The cushion of a stool is built up on a stiff base that drops between four rails and can be unscrewed for re-covering. Design that base; 600 are needed a year.

- The opening is 375 x 296 mm at its narrowest. Cover seams and corner pleats need 3 mm all round between base and rails.
- The rails dip lengthwise on a 1,250 mm radius, and the cushion should follow them.
- Four supports touch the underside on an arc of 1,266 mm radius. Their M5 screws are 112 mm either side of the long centreline and 151 mm either side of the short one, square to the arc, and rise 9 mm above the supports.
- 25 mm foam is glued on top and must be able to breathe. The sitter must not feel the screws.
- Cover cloth is pulled round the lower edge and stapled beneath; the staples go about 8 mm deep.
- Test load: 1,300 N downward at the middle.

A curved base keeps the foam even. Cutting the curve from solid would take a blank about 26 mm thick, because the board rises 13.6 mm from middle to end. Instead, three 4 mm plywood sheets are glued over a curved form in a vacuum bag, which suits 600 a year and a curve in one direction.

At 12 mm the board holds the staples and keeps the 9 mm screws 3 mm below its upper face. As a beam over 302 mm, it sees 1,300 x 302 / 4 = 98 N·m; on 290 x 12 mm that is 14 MPa. Point supports will raise this locally.

The outline is 368 x 290 mm with 6 mm corners, which leaves at least 3 mm to each rail. Four 6.5 mm holes take the barrels of tee nuts, knocked in from above so that the screws pull them tight. Four 12 mm vents let air out of the foam. The lower edge has a 1 mm chamfer where the cloth is pulled round it.

The part in CadQuery (millimetres):

```python
"""Seat board."""

from math import cos, sin
import cadquery as cq

WIDTH = 340
EASE = 1  # chamfer on the lower edge
SADDLE_R = 1250
SEAT_SCREW_AT = (150, -112)
NUT_PILOT = 6.5
BOARD_L, BOARD_W, BOARD_CORNER = 368, 290, 6  # over 3 mm clear of each rail, for the seams and the corner pleats
BOARD_T = 12
BOARD_DROP = 4
VENT_D, VENT_PITCH = 12, (140, 100)

BOARD_R = SADDLE_R + BOARD_DROP

plan = cq.Workplane("XY").rect(BOARD_L, BOARD_W).extrude(100, both=True).edges("|Z").fillet(BOARD_CORNER)
vents = cq.Workplane("XY").rarray(*VENT_PITCH, 2, 2).circle(VENT_D / 2).extrude(100, both=True)

board = (
    cq.Workplane("XZ", origin=(0, 0, BOARD_R))
    .circle(BOARD_R + BOARD_T)
    .circle(BOARD_R)
    .extrude(WIDTH, both=True)
    .intersect(plan)
    .faces("<Z")
    .edges()
    .chamfer(EASE)  # the cloth is pulled round this edge
    .cut(vents)
)

# The nut holes stand square to the curved seat
along, across = SEAT_SCREW_AT
angle = along / BOARD_R
for side in (1, -1):
    outward = cq.Plane(origin=(0, 0, BOARD_R), xDir=(0, 1, 0), normal=(side * sin(angle), 0, -cos(angle)))
    holes = (
        cq.Workplane(outward)
        .workplane(offset=BOARD_R - BOARD_T)
        .pushPoints([(across, 0), (-across, 0)])
        .circle(NUT_PILOT / 2)
        .extrude(3 * BOARD_T)
    )
    board = board.cut(holes)

result = board
```
